Please draw the hub at the middle of a swinging caster beam. It joins the beam's two S235 side plates, each 20 mm thick and 250 apart over their outer faces, and holds the bushes of the swing pin. The plates' holes will be cut to suit your outside; the plates reach 75 mm below the axis.

From each end comes a flanged bush, 70 mm outside and 56.5 long in the bore, with a flange of 95 x 3.5 that must bear fully on the hub's end. The frame's faces are 266 apart, centred on the beam. The pin loads the hub with 79 kN, nearly all of it at one bush when the casters trail straight, and swings by little more than a degree. Both bushes must line up after the beam is welded. Grease comes from below, through a 50 mm hole in the beam's underside. 50 a year.

Two separate bush seats would have to be lined up in a beam that moves as it is welded. One tube through both plates keeps them in line, so the hub is turned from thick S235 tube, which welds readily to the plates. Its 70 mm bore is ground through in one setting and it goes in on a mandrel.

The outside is 105. Less its 1 mm chamfers, that gives the 95 mm flanges a full seat, and it leaves a 17.5 mm wall for the press fit and the welds.

It is 258 long, so it stands 4 mm out of each plate and leaves an edge for the fillet weld. With both flanges on, 0.5 mm remains to the frame at each end.

The bushes leave 145 mm free between them, and that becomes the grease store. An M6 thread for the nipple points straight down in the middle, with a 5 mm way into the bore.

The part in CadQuery (millimetres):

```python
"""Rocker hub. The origin is its middle, z runs along the pin, and -y points down."""

import cadquery as cq

BUSH_OD = 70
ROCKER_HUB_D, ROCKER_HUB_L = 105, 258

NIPPLE_THREAD, GREASE_WAY = 8, 5

big = ROCKER_HUB_D / 2

result = (
    cq.Workplane("XY", origin=(0, 0, -ROCKER_HUB_L / 2))
    .circle(big)
    .circle(BUSH_OD / 2)
    .extrude(ROCKER_HUB_L)
    .edges("%CIRCLE")
    .chamfer(1)
    .copyWorkplane(cq.Workplane("XZ", origin=(0, -big, 0)))
    .pushPoints([(0, 0)])
    .cboreHole(GREASE_WAY, 6, NIPPLE_THREAD, depth=big)  # M6
)
```
